Two of these bring waste liquid out at the front of a laboratory instrument, where the user pushes on a hose.

- Outside: soft hose of 7 mm bore, pushed on and pulled off by hand. The neighbouring outlet is 29 away, centre to centre.
- Inside: a plastic drain block lies behind the instrument's 2 mm front sheet. It has an M8 thread, 12.5 deep. The hole in the sheet is 8.4.
- Nothing else holds the drain block to the sheet, so this part must do it.
- Liquid: water, methanol and acetonitrile, draining without pressure.
- 800 a year.

Acetal stands water and these solvents, and turns cleanly from rod. At 800 a year a lathe job needs no mould.

An 11 mm flange bears on the front sheet. Behind it 12 mm of M8 thread passes through the sheet and 10 mm into the block, so tightening the barb clamps the two together. The flange leaves 18 mm to its neighbour's, room enough for fingers.

A round flange gives a spanner no hold: such a barb can't be tightened firmly, and a twist on the hose may unscrew it. So the flange has two flats, 10 mm across, which still leave 0.8 mm bearing on the sheet beside the 8.4 mm hole. They are milled after turning.

The stub is 8 mm across, so a 7 mm hose stretches over it and grips. Its end is chamfered to 7 mm, where the hose starts. Three grooves, 1.1 wide and 0.3 deep, give the stretched rubber edges to settle behind, yet it still comes off by hand.

The bore is 4 mm right through. That leaves more than 1 mm of wall under the thread, and is ample for drips and rinse liquid.

The thread alone does not seal. It is parallel, and the barb ends short of the bottom of its hole, so solvent would creep along it and drip inside the instrument. So the 10 mm that go into the block are wound with PTFE tape when the barb is fitted, and wound afresh whenever it has been unscrewed. The tape stands water and these solvents.

The model, in FreeCAD:

```python
"""Drain barb."""

import FreeCAD as App
import Part
from FreeCAD import Vector

BARB_D = 8
BARB_BORE = 4
BARB_RIBS = (8, 11, 14)
BARB_GROOVE = (0.3, 1.1)
BARB_THREAD = 12  # 2 in the sheet, and 10 in the drain block, wound with PTFE tape
BARB_FLATS = 10


def turned(points):
    wire = Part.makePolygon([Vector(x, 0, z) for x, z in points + points[:1]])
    return Part.Face(wire).revolve(Vector(0, 0, 0), Vector(0, 0, 1), 360)


r, bore, end, (deep, wide) = BARB_D / 2, BARB_BORE / 2, -BARB_THREAD, BARB_GROOVE
ribs = [p for z in BARB_RIBS for p in ((r, z), (r - deep, z), (r - deep, z + wide), (r, z + wide))]
barb = turned([(bore, end), (r - 0.8, end), (r, end + 0.8), (r, 0), (5.5, 0), (5.5, 3.5), (r, 4.5), *ribs, (r, 18.5), (r - 0.5, 19), (bore, 19)])
for s in (-1, 1):  # flats on the flange, for a spanner
    x = s * (BARB_FLATS / 2 + 1)
    barb = barb.cut(Part.makeBox(2, 12, 10, Vector(x - 1, -6, -5)))

result = barb
Part.show(result)
```
